At the foot of a pump rotor turning at 60,000 rpm, one piece must hold the ball bearing on the shaft and also feed it with oil from below. Measured down from the bearing's lower face, where the inner ring is 12.5 mm across, the shaft has a 7.98 mm spigot for 2.5 mm and an M6 x 1 thread from 5 to 12.5 mm; two oil-soaked felt tips reach in to a radius of 5 mm between 7.5 and 9.5 mm. A fixed ring of 15 mm bore surrounds the space from 1.5 to 7.5 mm, a cover closes it at 15.5 mm, and with the cover off there is access only from below.

Most of the outside is a cone that widens from 10.1 mm, 3.5 mm above the lower end, to 12 mm at the bearing. Oil on it is thrown outward, and the slope turns part of that force into a climb. At the wide end the acceleration is 6,283² x 0.006 = 237,000 m/s². The 12 mm end stops just inside the edge of the inner ring, so the oil leaves beside the balls.

At the height of the felt tips the cone's radius is 5.15 to 5.33 mm, so they press on it lightly.

The nut is turned from 304 stainless steel. An 8 mm bore in its top fits the shaft's spigot and centres it, which a thread alone would not do well enough for balance. All 7.5 mm of the shaft's thread is engaged.

A hexagon 8 mm across flats and 3.5 mm high at the narrow end takes a socket from below.

CAD program (CadQuery, mm):

```python
"""Cone nut, drawn from its lower end up; the bearing's lower face is at z = 14."""

import math

import cadquery as cq

CONE_H, CONE_FLATS, CONE_FLAT_H, NUT_R, NUT_PILOT = 14, 8, 3.5, 3, 3
CONE = [(4.75, 0), (6, CONE_H)]
CONE_BORE = [(NUT_R, 0), (NUT_R, CONE_H - NUT_PILOT - 0.5), (4, CONE_H - NUT_PILOT - 0.5), (4, CONE_H)]

body = cq.Workplane("XZ").polyline([*CONE, *CONE_BORE[::-1]]).close().revolve(360, (0, 0), (0, 1))

flats = (
    cq.Workplane("XY")
    .circle(CONE_FLATS)
    .polygon(6, CONE_FLATS / math.cos(math.pi / 6))
    .extrude(CONE_FLAT_H)
)

result = body.cut(flats)
```
